Heights here start at the cylinder's end cap, on which the piston rests. It drives a gripper's rod up 3 mm and back, at 7 bar: 220 N up, 194 N down.

- Bore: 20 mm, full size only above 2.02 mm; end wall at 14 mm.
- Air: 1 mm side passages at 0.6 and 13.45 mm, open at both ends of travel.
- Rod: 6.92 mm, its end at 5.2 mm, tapped M3. An M3 x 8 socket screw comes from below, head 5.5 x 3 mm.
- O-rings to carry: 16.5 x 1.8 on the bore, 7 x 1.5 round the rod.
- Switch magnet to carry: split rubber ring, 19 x 14 x 2.5 mm.
- Front bumper to carry: 1.4 mm thick, with a 0.5 mm back lip of 9.8 mm bore below an 11.2 mm recess; it touches the wall at full travel.

Quantity: 2,000 a year.

Every feature is round, so the piston is turned from 6061-T6 bar and anodised; aluminium also leaves the magnet's field undisturbed.

From the bottom up:
- A foot 10 mm across and 1.2 mm high holds the wide part off the cap, so air from the lower passage spreads beneath it.
- The 19.9 mm body carries a seal groove with a 16.8 mm root. The 1.8 mm cord has 1.6 mm of room, an 11% squeeze. The groove starts at 2.3 mm, inside the full bore.
- The magnet's groove has a 14 mm root and is 2.7 mm wide, behind a 19 mm flange.
- The front face is at 9.6 mm, which puts the bumper on the wall after 3 mm. A 10 mm neck with a 10.8 mm barb holds it.

Inside, the rod stands in a 7 mm socket with a gland for its O-ring. A 1.9 mm web lies under the screw's head; 194 N shears it at 194/(π × 5.5 × 1.9) = 6 MPa.

The model, in CadQuery:

```python
"""Piston."""

import cadquery as cq

EDGE = 0.2
LEAD_IN = 0.3
BORE = 20
ROD_HOLE = 7
PISTON_GROOVE = (16.8, 2.4)
GLAND = (9.6, 2)
PISTON_D = BORE - 0.1
PISTON_FOOT_D, PISTON_FOOT_H = 10, 1.2
PISTON_LAND = 1.1
MAGNET_Z = PISTON_FOOT_H + 2 * PISTON_LAND + PISTON_GROOVE[1]
MAGNET_D = 19
MAGNET_BORE = 14
MAGNET_H = 2.5
MAGNET_GROOVE_W = MAGNET_H + 0.2
FRONT_Z = MAGNET_Z + MAGNET_GROOVE_W + PISTON_LAND
BOSS_D, BOSS_H, BARB_D, BARB_H = 10, 1, 10.8, 0.4  # the bumper snaps over it
PISTON_H = FRONT_Z + BOSS_H
SOCKET_Z = 5.2  # the rod's end bears here
STEM_SEAL_Z = 7.6
BOLT_HOLE, BOLT_SINK, BOLT_SINK_DEPTH = 3.4, 6, 3.3


def disc(d, bottom, top):
    return cq.Workplane("XY", origin=(0, 0, bottom)).circle(d / 2).extrude(top - bottom)


# Foot, lands, the magnet's flange and the bumper's boss
piston = (
    disc(PISTON_FOOT_D, 0, PISTON_FOOT_H).edges("<Z").chamfer(EDGE)
    .union(disc(PISTON_D, PISTON_FOOT_H, MAGNET_Z).edges("%CIRCLE").chamfer(EDGE))
    .union(disc(MAGNET_D, MAGNET_Z, FRONT_Z).edges(">Z").chamfer(EDGE))
    .union(disc(BARB_D, FRONT_Z, PISTON_H).edges(">Z").chamfer(EDGE))
)

# Grooves for the seal, the magnet and the bumper's lip, and the stem seal's gland
for root, z, width in (
    (PISTON_GROOVE[0], PISTON_FOOT_H + PISTON_LAND, PISTON_GROOVE[1]),
    (MAGNET_BORE, MAGNET_Z, MAGNET_GROOVE_W),
    (BOSS_D, FRONT_Z, BOSS_H - BARB_H),
):
    piston = piston.cut(
        cq.Workplane("XY", origin=(0, 0, z)).circle(BORE).circle(root / 2).extrude(width)
    )
piston = piston.cut(disc(GLAND[0], STEM_SEAL_Z - GLAND[1] / 2, STEM_SEAL_Z + GLAND[1] / 2))

# Socket for the rod, and the bolt's hole
piston = (
    piston
    .faces(">Z").workplane()
    .cskHole(ROD_HOLE, ROD_HOLE + 2 * LEAD_IN, 90, PISTON_H - SOCKET_Z)
    .faces("<Z").workplane()
    .cskHole(BOLT_SINK, BOLT_SINK + 2 * LEAD_IN, 90, BOLT_SINK_DEPTH)
    .faces("<Z").workplane()
    .hole(BOLT_HOLE)
)

result = piston
```
